On a carriage that travels 166 mm at up to 600 mm/s, the moving end of a 15 mm wide flat cable must be held so that its socket never feels the pull. The socket sits on a circuit board whose face stands 5.6 mm off the carriage's side plate, and the cable should enter it without a step. A bought clamp, 26 mm long, 8 mm wide and 3 mm thick, presses the cable down with two M2.5 screws 20 mm apart, which end in threads in the side plate. This support goes between plate and clamp; 600 a year are needed.

The cable must lie level with its socket, about 6 mm off the plate, and the clamp needs a flat face under the cable's whole width. Two round spacers would give the height but leave the 15 mm of cable hanging between them, so the support is one solid bar.

It is a 26 mm length of 6 mm square aluminium bar, as long as the clamp. Square stock already has the right height, which leaves two saw cuts and two drilled holes.

The holes are 2.9 mm wide and 20 mm apart, with no threads. The screws pass through clamp and bar and pull both down on the plate, so the cable's jerks at each reversal go straight into the carriage. Beside the cable, each hole keeps 1 mm of metal (10 - 1.45 - 7.5), so no screw touches its edge. The bar is tumbled, as a sharp corner would cut a cable that flexes at every stroke, and anodised black.

CAD program (CadQuery, mm):

```python
"""Cable saddle. The flat loop's moving end is clamped on it, level with its socket."""

import cadquery as cq

cable_w = 15  # 14-way flat cable (FFC) of 1 mm pitch
cable_clamp_pitch = cable_w + 5
saddle_size = (cable_clamp_pitch + 6, 6, 6)
clearance = {2: 2.4, 2.5: 2.9, 3: 3.4, 4: 4.5}
saddle_holes = [(u * cable_clamp_pitch / 2, 0) for u in (-1, 1)]

saddle = (
    cq.Workplane("XY")
    .box(*saddle_size, centered=(True, True, False))
    .faces(">Z")
    .workplane(origin=(0, 0, 0))
    .pushPoints(saddle_holes)
    .hole(clearance[2.5])
)

result = saddle
```
